In a gas flow controller, the flow sensor sits in a port on top of a metal block, with its circuit board just above. The part wanted here holds the sensor down against gas pressure and carries the board.

Datum: the block's top, on the port's axis.
- Sensor: a 24 mm round collar, flush with the block. An O-ring under it seals at 22.2 mm diameter against 10 bar gauge, which lifts with 387 N.
- Block threads: four M3, 7.5 mm deep, on 23 x 23 mm.
- Sensor leads: two pairs, 1.27 mm between wires, rising at (-4, -3) and (3, 4). They must not touch metal.
- Board: 44 mm along x, 16 mm along y, underside 6 mm up, carried at (-10, 0) and (10, 0) on M3 standoffs that clinch into 4.2 mm holes.
- Sensor, board and this part must come out together, without unsoldering.
- Dry interior of a closed housing, -10 to 70 °C outside.
- Make 3,000 a year.

One flat plate does both jobs: 32 x 32 mm, laser-cut from 2 mm DC01 and zinc plated. The steel is soft enough for the standoffs to clinch.

Each of the four screws takes 387 / 4 = 97 N. Across the middle, the two standoff holes leave 23.6 mm of width. With the load spread over the collar, bending gives about 194 N × (11.5 − 5.1) mm / (23.6 × 2² / 6) mm³ = 79 MPa, which mild steel bears.

The four 3.4 mm screw holes lie 11.5 mm from the centre line, while the board reaches only 8 mm. A 5.5 mm screw head therefore clears the board's edge by 0.75 mm, and a key reaches it with the board in place. The whole sensor lifts out as one module.

Each pair of leads has its own 4 mm eye, which leaves about 1.2 mm between wire and steel. Separate eyes keep more metal over the collar than one large opening would.

The part in CadQuery (millimetres):

```python
"""Sensor flange."""

import cadquery as cq

CLEAR = {3: 3.4, 4: 4.5}
FLANGE_SCREWS = (23, 23)
FILMS = [(-4, -3), (3, 4)]  # where the two pairs of sensor leads rise: gas temperature and heater
FLANGE_W, FLANGE_T, FLANGE_R, FLANGE_EYE = 32, 2, 2, 4
POSTS = [(-10, 0), (10, 0)]
CLINCH_D = 4.2


result = (
    cq.Workplane("XY")
    .rect(FLANGE_W, FLANGE_W)
    .extrude(FLANGE_T)
    .edges("|Z")
    .fillet(FLANGE_R)
    .faces(">Z")
    .workplane(origin=(0, 0, FLANGE_T))
    .rarray(*FLANGE_SCREWS, 2, 2)
    .hole(CLEAR[3])
    .pushPoints(FILMS)
    .hole(FLANGE_EYE)
    .pushPoints(POSTS)
    .hole(CLINCH_D)
)
```
